Design the cover over the latch mechanism in a pool cleaner's lid. Datum: the latch's pivot axis; sizes in mm.
- Lid surface: a spheroid with half-axes 349 across and up and 383 lengthwise, centred 334 below and 89 behind the axis. The pocket to cover is 69 wide and ends 28 behind the axis.
- Screws: 2.9 mm, from below, through the pocket's floor, 21 each side of centre, 20 behind and 11.6 below the axis.
- Pivot seats: slots 4.4 wide, open above, from 34.4 to 38.5 each side; the pivots must not lift out, even if someone raises the 0.6 kg lid by its latch.
- Spring: 8 outside, 6.6 inside, 15 behind the axis; its upper end sits 8 above the axis.
- The latch must stop at 5°. Its tail has a 4 mm peg inside the spring, topping out 3 below the axis.
- The latch's button starts 4.3 ahead of the axis. From there back to 1.5 behind the axis the latch is 67 wide, and its top lies 2.2 above the axis; farther back only its tail runs on, 12 wide.
- Full sun, pool water. Yearly need: 60,000.

One moulding can cover, retain and stop the latch, so nothing else has to be fitted. ASA suits a piece that lies in full sun.

The visible plate is 2.2 mm thick, follows the lid's crown and measures 35 mm lengthwise by up to 81 across, so it laps over the pocket's edges. Two posts reach down to the pocket's floor and take the screws from below, which keeps the top clean.

A keeper drops into each pivot slot and ends 2.2 mm above the axis, where it closes the 4.4 mm seat. Lifting the lid by the latch pushes up on these keepers, so ribs lead from them to the screw posts.

The spring bears on a round seat. Inside the coil a 5 mm peg comes down to 1.5 mm below the axis. At 5° the rear edge of the latch's peg, 17 mm behind the axis, has risen 17 x tan 5° = 1.5 mm and meets it.

The part in FreeCAD (millimetres):

```python
"""Latch cap. x runs across, y to the rear, z up; the latch's pivot axis lies at y = -123, z = 42.6."""

import math

import FreeCAD as App
import Part
from FreeCAD import Vector

DRAFT = 1
FAR = 600
SIDES = (1, -1)  # left, right
SMALL_PILOT = 2.3
SMALL_BOSS = 6.4
WINDOW_AT = -34
DOME_TOP, DOME_R, DOME_LONG = 58, 349, 383
LATCH_X, LATCH_V, LATCH_W, LATCH_PIN, LATCH_SWING = 33.5, -123, 42.6, 4, 5
LATCH_FLOOR, LATCH_TOP, LATCH_SPRING_V, LATCH_BACK = 31, 44.8, -108, -95
SPRING_FROM, SPRING_TO, SPRING_PEG = 35.6, 50.6, 4  # between the latch's tail and the cap
LATCH_SCREWS = [(-21, -103), (21, -103)]
SPRING_D = 8


def tan(a):
    return math.tan(math.radians(a))


def block(x0, x1, y0, y1, z0, z1):
    return Part.makeBox(abs(x1 - x0), abs(y1 - y0), abs(z1 - z0), Vector(min(x0, x1), min(y0, y1), min(z0, z1)))


def peg(at, d, h, draft=DRAFT):
    """A round boss or hole, d across where it starts, that narrows by its draft."""
    return Part.makeCone(d / 2, d / 2 - h * tan(draft), h, Vector(*at))


def pilot(at, d, h):
    """The cored hole for a thread-forming screw."""
    return peg(at, d + 0.1, h, 0.65)


def rib(x0, x1, y0, y1, z0, z1, draft=DRAFT):
    """A drafted rib with its root at z0."""
    outlines = []
    for z, d in ((z0, 0), (z1, abs(z1 - z0) * tan(draft))):
        corners = [
            Vector(x0 + d, y0 + d, z),
            Vector(x1 - d, y0 + d, z),
            Vector(x1 - d, y1 - d, z),
            Vector(x0 + d, y1 - d, z),
        ]
        outlines.append(Part.makePolygon(corners + corners[:1]))
    return Part.makeLoft(outlines, True, True)


def dome(inset, low):
    """The clear crown of the lid, a slice of a long spheroid."""
    centre = Vector(0, WINDOW_AT, DOME_TOP - DOME_R)
    ellipse = Part.Ellipse(
        centre + Vector(0, DOME_LONG - inset, 0),
        centre + Vector(0, 0, DOME_R - inset),
        centre,
    )
    start = math.asin((DOME_R - 50) / (DOME_R - inset))
    arc = Part.ArcOfEllipse(ellipse, start, math.pi - start).toShape()
    chord = Part.makeLine(arc.Vertexes[-1].Point, arc.Vertexes[0].Point)
    profile = Part.Face(Part.Wire([arc, chord]))
    crown = profile.rotated(centre, Vector(0, 1, 0), -35).revolve(centre, Vector(0, 1, 0), 70)
    return crown.common(block(-FAR, FAR, -FAR, FAR, low, FAR))


posts = [peg((x, v, LATCH_FLOOR), SMALL_BOSS - 0.4, 30, draft=-0.65) for x, v in LATCH_SCREWS]
stop = SPRING_FROM + SPRING_PEG + (LATCH_SPRING_V + 2 - LATCH_V) * tan(LATCH_SWING)
posts += [peg((0, LATCH_SPRING_V, SPRING_TO), SPRING_D + 1, 5, draft=-DRAFT), peg((0, LATCH_SPRING_V, stop), 5, 15, draft=-DRAFT)]  # spring's seat, latch's stop
for s, (x, v) in zip(SIDES, LATCH_SCREWS[::-1]):  # keepers hold the latch in its bearings; ribs lead their load to the posts
    posts.append(block(s * (LATCH_X + 1.4), s * (LATCH_X + 3.6), LATCH_V - 1.9, LATCH_V + 1.9, LATCH_W + LATCH_PIN / 2 + 0.2, 60))
    posts.append(rib(*sorted((s * (LATCH_X - 9), s * (LATCH_X + 1.6))), LATCH_V - 1.9, LATCH_V + 1.9, 60, LATCH_TOP + 0.6, 0.6))
    posts.append(rib(*sorted((s * (LATCH_X - 4.4), s * (LATCH_X - 0.2))), LATCH_V, LATCH_V + 4.6, 60, LATCH_TOP + 0.6, 0.6))
    run = Vector(s * (LATCH_X - 1.5), LATCH_V + 3, 0) - Vector(x, v, 0)
    lead = rib(-7, run.Length + 0.5, -1.1, 1.1, 60, LATCH_FLOOR, 0.6)
    lead.Placement = App.Placement(Vector(x, v, 0), App.Rotation(Vector(0, 0, 1), math.degrees(math.atan2(run.y, run.x))))
    posts.append(lead)
posts = posts[0].multiFuse(posts[1:]).removeSplitter()
posts = posts.common(dome(-1, 28))

outline = Part.makePolygon([
    Vector(-38.5, -126, 40),
    Vector(38.5, -126, 40),
    Vector(41, LATCH_BACK + 4, 40),
    Vector(-41, LATCH_BACK + 4, 40),
    Vector(-38.5, -126, 40),
])
cap = Part.Face(outline).extrude(Vector(0, 0, 25))
rear_corners = [e for e in cap.Edges if e.BoundBox.ZLength > 1 and e.CenterOfMass.y > LATCH_BACK]
cap = cap.makeFillet(9, rear_corners)
cap = cap.common(dome(-2.2, 38))
cap = cap.cut(dome(0, 36))
cap = cap.fuse(posts).removeSplitter()
for x, v in LATCH_SCREWS:
    cap = cap.cut(pilot((x, v, LATCH_FLOOR), SMALL_PILOT, 20))

result = cap
Part.show(result)
```
